- Carries torque in a servo's gearbox from a low pinion up to a high one, past a fixed tower in between.
- Datum: the tower's flat top, on the axis of the 2 mm pin that stands in it. The gear rests on this face.
- Tower: about 6.2 mm across at the top, 6.4 mm at its foot 6.2 mm lower.
- Driven by: 12 teeth, module 0.3, shift +0.3, axis 9 mm away, teeth from −4.7 to −2.8 mm. Ratio 4:1.
- Must turn as one with a pinion on the same axis, whose 3.22 mm seat comes down to 0 and whose teeth start at 2 mm.
- Neighbouring wheels overlap it: one below, top at −4.7 mm; one above, underside at 2.5 mm.
- Above the driving pinion, on the same axis, turns another: 5.9 mm over the tips, from −2.3 to 2.5 mm.
- 0.23 N·m at stall, about 830 rpm free, greased.
- 30,000 needed yearly.

The teeth have to run more than 2.8 mm below the face on which the gear rests, with the tower inside them. A flat disc cannot do that, so the wheel is a hat that stands over the tower.

- It is turned from 16MnCr5 bar, hollowed from the open end, hobbed and case-hardened; the bore is then ground.
- The hat is 6.2 mm high and 9 mm across. Its 7 mm hollow clears the tower by 0.3 mm a side and leaves a 1 mm wall.
- The rim has 48 teeth with a 1.4 mm face, from −4.2 to −2.8 mm. That leaves 0.5 mm above the wheel below, and 0.5 mm under the pinion that turns above the driving one.
- The crown is 2 mm thick, 0.5 mm short of the wheel above. Its 3.2 mm bore grips the pinion's seat with 0.02 mm of interference.
- The tooth force is 0.23 / 0.0072 = 32 N, which the short face carries easily.

CAD program (build123d, mm):

```python
"""Second wheel. z = 0 is its open end, 4.2 mm below the tower's top."""

import math
from collections import namedtuple
from build123d import *

LEAD_IN = 0.3
UP = (Align.CENTER, Align.CENTER, Align.MIN)
Gear = namedtuple("Gear", "module teeth shift face addendum backlash")
PRESSURE_ANGLE, TOPPED = 20, 0.85
FAST_BACKLASH = 0.05
FIRST_WHEEL = Gear(0.3, 50, -0.4, 1.1, 1, FAST_BACKLASH)
FIRST_PINION, SECOND_WHEEL = Gear(0.3, 12, 0.3, 1.9, TOPPED, 0), Gear(0.3, 48, -0.3, 1.4, 1, FAST_BACKLASH)
THIRD_PINION = Gear(0.4, 12, 0.5, 4.8, TOPPED, 0)
GEAR_GAP = 0.5
GEAR_BREAK = 0.1
SECOND_SEAT = 3.2
COLLAR_L = GEAR_GAP
HAT_D, HAT_BORE, HAT_TOP = 9, 7, 2  # the second wheel stands over the rear pin's tower like a hat
DECK_Z = 24
BUSH_L = 2
FIRST_Z = DECK_Z + BUSH_L
SECOND_Z = FIRST_Z + FIRST_WHEEL.face + GEAR_GAP
THIRD_Z = FIRST_Z + FIRST_WHEEL.face + FIRST_PINION.face + COLLAR_L
THIRD_WHEEL_Z = THIRD_Z + THIRD_PINION.face
HAT_H = THIRD_WHEEL_Z - GEAR_GAP - SECOND_Z


def tip_d(gear):
    return gear.module * (gear.teeth + 2 * gear.addendum + 2 * gear.shift)


def root_d(gear):
    return gear.module * (gear.teeth - 2.5 + 2 * gear.shift)


def level(z):
    return Plane.XY.offset(z)


def toothed(gear, z=0):
    """Outline of an involute gear with a tooth on +x."""
    pressure = math.radians(PRESSURE_ANGLE)
    pitch_r, root_r, tip_r = gear.module * gear.teeth / 2, root_d(gear) / 2, tip_d(gear) / 2
    base_r = pitch_r * math.cos(pressure)
    thick = gear.module * (math.pi / 2 + 2 * gear.shift * math.tan(pressure)) - gear.backlash

    def half_angle(r):
        roll = math.acos(min(base_r / r, 1))
        return thick / (2 * pitch_r) + math.tan(pressure) - pressure - math.tan(roll) + roll

    def at(r, angle):
        return r * math.cos(angle), r * math.sin(angle)

    radii = [root_r + (tip_r - root_r) * k / 5 for k in range(6)]
    step = 2 * math.pi / gear.teeth
    with BuildSketch(level(z)) as outline:
        with BuildLine():
            for k in range(gear.teeth):
                rising = [at(r, k * step - half_angle(r)) for r in radii]
                falling = [at(r, k * step + half_angle(r)) for r in reversed(radii)]
                Spline(rising)
                ThreePointArc(rising[-1], at(tip_r, k * step), falling[0])
                Spline(falling)
                ThreePointArc(falling[-1], at(root_r, (k + 0.5) * step), at(root_r, (k + 1) * step - half_angle(root_r)))
        make_face()
    return outline.sketch


with BuildPart() as hat:
    Cylinder(HAT_D / 2, HAT_H, align=UP)
    chamfer(hat.edges().group_by(Axis.Z)[-1], LEAD_IN)
    extrude(toothed(SECOND_WHEEL), SECOND_WHEEL.face)
    Cylinder(HAT_BORE / 2, HAT_H - HAT_TOP, align=UP, mode=Mode.SUBTRACT)
    with Locations((0, 0, HAT_H)):
        CounterSinkHole(SECOND_SEAT / 2, SECOND_SEAT / 2 + GEAR_BREAK, counter_sink_angle=90)

result = hat.part
```
